Pilots want to fix an action camera on top of the drone's nose, by the usual three-prong joint. Your piece is the three-prong half.

Datum: x from the middle plane, y aft, z up from the flat top plate. M3 screws with 7 mm washers hold it down at x ±14.5, y -126 and x ±12.7, y -91.5. A battery pad begins at y -86, and the plate's front edge is at y -129.4.

The camera's two fingers are 3 mm thick, 6.4 mm apart centre to centre, with round ends of 7.5 mm radius. They must swing fore and aft about an M5 cross screw near y -110. One hand tightens that screw, so its thin nut, 8 mm across flats, has to stay put without a spanner.

The camera weighs 200 g, 30 mm above the screw; allow ten times its weight in a knock, 20 N. Top no higher than 16 mm. Outdoors, 2,000 a year.

Prongs, base and nut pocket in one piece make a moulding, in glass-filled nylon for stiffness under the cross screw.

The gaps are 3.2 mm, for 3 mm fingers, and the middle prong is 3.2 too. The outer prongs are 4.5 mm, because the right one holds the nut: a pocket 2.8 mm deep leaves 1.7 mm of wall to clamp against. It is 8.1 mm across flats, which keeps the nut from turning, with a crush rib 0.2 mm high along the middle of each flat to hold it in. M5 nuts run from 7.78 to 8 mm, so in a plain pocket of 7.9 mm a small one would have up to 0.12 mm of play and could drop out before the screw is in; the 7.7 mm between opposite ribs grips every nut, by 0.08 to 0.3 mm.

The screw's axis is 8 mm above the plate, which clears the fingers' 7.5 mm ends by half a millimetre. The 2.5 mm base would be in their way, so slots 13 mm long go through it under both gaps.

A sideways knock of 20 N acts 35.5 mm above the base. Over the three prongs, about 148 mm³ together, that is 5 MPa.

One slide forms pocket and bore, and the bore tapers so that the slide draws. A low ramp stands before the prongs, whose tops end at 14.5 mm.

The model, in build123d:

```python
"""Accessory mount. Here z is counted from the floor under the drone; the brief's z = 0, the top plate's upper face, lies at ROOF, 38.5."""

import math
from build123d import *

PLATE = 3
ARM_T = 7
BELLY = 6.5  # underside of the bottom plate, over the floor
DECK = BELLY + PLATE
ARM_TOP = DECK + ARM_T
CLAMP_TOP = ARM_TOP + PLATE
SHORT_POST = 16
CEILING = CLAMP_TOP + SHORT_POST
ROOF = CEILING + PLATE
M3_CLEAR = 3.2
CHEEK_HEAD = (14.5, -126)
MOUNT_REAR = (12.7, -91.5)
NOSE_Y = -129.4
MOUNT_T, PRONG_HOLE, PRONG_GAP, PRONG_MID, PRONG_SIDE = 2.5, (-110.6, 46.5), 3.2, 3.2, 4.5  # three-prong action camera mount, M5
MOUNT_NUT_FLATS, MOUNT_NUT_H, MOUNT_NUT_PLAY, MOUNT_NUT_RIB = 8, 2.5, 0.1, 0.2  # ISO 4035 M5, pressed in between crush ribs
MOUNT_EDGE = [(8, -127), (11, NOSE_Y), (17, NOSE_Y), (18.3, -126), (17.3, -122.3), (13, -119), (13, -98), (16.5, -94), (16.5, -89.5), (14.5, -87.7), (10, -87.7), (7, -92)]
PRONG = [(-119.8, ROOF + 1), (-117, 49.5), (-114.3, 53), (-107, 53), (-104, 49.5), (-101.5, ROOF + 1)]


def both(*places):
    """Each place on the left, then on the right."""
    return [(side * p[0], *p[1:]) for p in places for side in (1, -1)]


def whole(half):
    """An outline from its half on the +x side."""
    return [*half, *((-x, y) for x, y in reversed(half) if x)]


def shape(points, radius=0.0, inside=None):
    """A polygon as a face; its outside corners are rounded by radius and its inside ones by inside."""
    pts = [Vector(*p) for p in points]
    if sum(a.X * b.Y - b.X * a.Y for a, b in zip(pts, pts[1:] + pts[:1])) < 0:
        pts.reverse()
    corners = []
    for a, b, c in zip(pts[-1:] + pts, pts, pts[1:] + pts[:1]):
        u, v = (a - b).normalized(), (c - b).normalized()
        r, half = radius if inside is None or u.cross(v).Z < 0 else inside, math.radians(u.get_angle(v)) / 2
        corners.append((b + u * r / math.tan(half), b + (u + v).normalized() * (r / math.sin(half) - r), b + v * r / math.tan(half)) if r else (b, b, b))
    edges = []
    for (p, q, r), following in zip(corners, corners[1:] + corners[:1]):
        edges += [Edge.make_three_point_arc(p, q, r)] if p != r else []
        edges.append(Edge.make_line(r, following[0]))
    return Face(Wire(edges))


def side_view(x):
    """An upright fore-and-aft plane at x, on which points are (y, z)."""
    return Plane.YZ.offset(x)


def prism(face, plane, length, taper=0):
    with BuildPart() as bar:
        with BuildSketch(plane):
            add(face)
        extrude(amount=length, taper=taper)
    return bar.part


def across(points, half=40, radius=0.0):
    """A side view's outline carried across the aircraft."""
    return prism(shape(points, radius), side_view(-half), 2 * half)


PRONG_REACH = PRONG_MID / 2 + PRONG_GAP + PRONG_SIDE
MOUNT_NUT_SEAT = MOUNT_NUT_H + 0.3 - PRONG_REACH


def mount_bore():
    """The cross screw's way, with the nut's pocket on the right."""
    with BuildPart() as bore:
        with BuildSketch(side_view(-PRONG_REACH - 1)):
            with Locations(PRONG_HOLE):
                Circle(2.8)
        extrude(amount=2 * PRONG_REACH + 2, taper=0.6)
        with BuildSketch(side_view(-PRONG_REACH - 1)):
            with Locations(PRONG_HOLE):
                pocket = RegularPolygon((MOUNT_NUT_FLATS + MOUNT_NUT_PLAY) / 2, 6, major_radius=False)
            with Locations(*(flat @ 0.5 for flat in pocket.edges())):  # a crush rib along the middle of each flat
                Circle(MOUNT_NUT_RIB, mode=Mode.SUBTRACT)
        extrude(amount=MOUNT_NUT_SEAT + PRONG_REACH + 1)
    return bore.part


side = PRONG_MID / 2 + PRONG_GAP + PRONG_SIDE / 2
with BuildPart() as mount:
    with BuildSketch(Plane.XY.offset(ROOF)):
        with Locations((0, PRONG_HOLE[0])):
            Rectangle(PRONG_MID, 24)
            with Locations(*both((side, 0))):
                Rectangle(PRONG_SIDE, 24)
    extrude(amount=16, taper=0.6)
    add(across(PRONG, radius=1.2), mode=Mode.INTERSECT)
    with BuildSketch(Plane.XY.offset(ROOF)):
        add(shape(whole(MOUNT_EDGE), 1))
        with Locations(*both(CHEEK_HEAD, MOUNT_REAR)):
            Circle(M3_CLEAR / 2, mode=Mode.SUBTRACT)
        with Locations(*both(((PRONG_MID + PRONG_GAP) / 2, PRONG_HOLE[0]))):
            Rectangle(PRONG_GAP, 13, mode=Mode.SUBTRACT)
    extrude(amount=MOUNT_T)
    with BuildSketch(Plane.XY.offset(ROOF + MOUNT_T)):  # the ramp before the prongs
        add(shape(whole([(5.5, -125), (10.5, -121.5), (10.5, -117.5)])))
    with BuildSketch(Plane.XY.offset(ROOF + MOUNT_T + 2.8)):
        add(shape(whole([(4.5, -121.5), (9.6, -119.5), (9.6, -118)])))
    loft(ruled=True)
    add(mount_bore(), mode=Mode.SUBTRACT)

result = mount.part
```
